Two small gear motors hang under the damper of a prosthetic knee, where rain can reach them, and need a sealed enclosure. They hang from the flat lower face of a bracket, which is the datum; each is 12 mm front to back, 10 mm wide and 32 mm long, and their axes stand 15 mm apart. The bracket is 28 mm wide and reaches 7.6 mm ahead of the axes and 10 mm behind, and the cylinder's flat side runs down 7.7 mm ahead of them. From each motor's lower end a flat six-core lead, about 5 x 1 mm, must come out watertight. The enclosure carries no load but its own shaking with the leg, and 4,000 are made each year.

The cylinder leaves only 7.7 mm ahead of the motors' axes, and half a motor takes 6 of them. A 1 mm wall with 0.5 mm of play comes to 7.5 mm, which just passes.

One deep cup encloses both motors: 15 x 28 mm outside at its rim, flush with the bracket's sides, and 35 mm long. Inside it is 34 mm deep, so 2 mm remain under the motors for the leads to turn. The draft is only 0.6 degrees. Over 32 mm that takes 0.34 mm from each side and still leaves the motors free.

Two slots in the end, 5.5 x 1.8 mm, let the leads out and are then potted. The rim is bedded in sealant on the bracket, which avoids screws and their bosses in a space that has no room for them.

PC-ABS is tough enough for the thin wall and is moulded with the parting at the rim.

The part in build123d (millimetres):

```python
"""Motor cover."""

from build123d import *

MOULD_ROUND = 0.6
SPOOL_Y = 7.5
CAN_WALL, CAN_PLAY, CAN_L, CAN_BEVEL, CAN_DRAFT = 1, 0.5, 35, 2.4, 0.6  # the motors' cover
MOTOR_W = 12
MOTOR_H = 10
CAN_ROOM = MOTOR_W + 2 * CAN_PLAY, 2 * SPOOL_Y + MOTOR_H + 2 * CAN_PLAY


def can_form(inset=0.0):
    with BuildPart() as form:
        with BuildSketch():
            Rectangle(*(size + 2 * (CAN_WALL - inset) for size in CAN_ROOM))
        extrude(amount=inset - CAN_L, taper=CAN_DRAFT)
        chamfer(faces().sort_by(Axis.Z)[0].edges(), CAN_BEVEL - 0.6 * inset)
        fillet(edges().filter_by_position(Axis.Z, -CAN_L - 1, -1), MOULD_ROUND + CAN_WALL - inset)
    return form.part


# Shuts both gear motors in; it and the bracket are bedded in sealant, and the leads are potted in their holes
with BuildPart() as cover:
    add(can_form())
    add(can_form(CAN_WALL), mode=Mode.SUBTRACT)
    with GridLocations(0, 2 * SPOOL_Y, 1, 2):
        Box(1.8, 5.5, 2 * CAN_L, mode=Mode.SUBTRACT)

result = cover.part
```
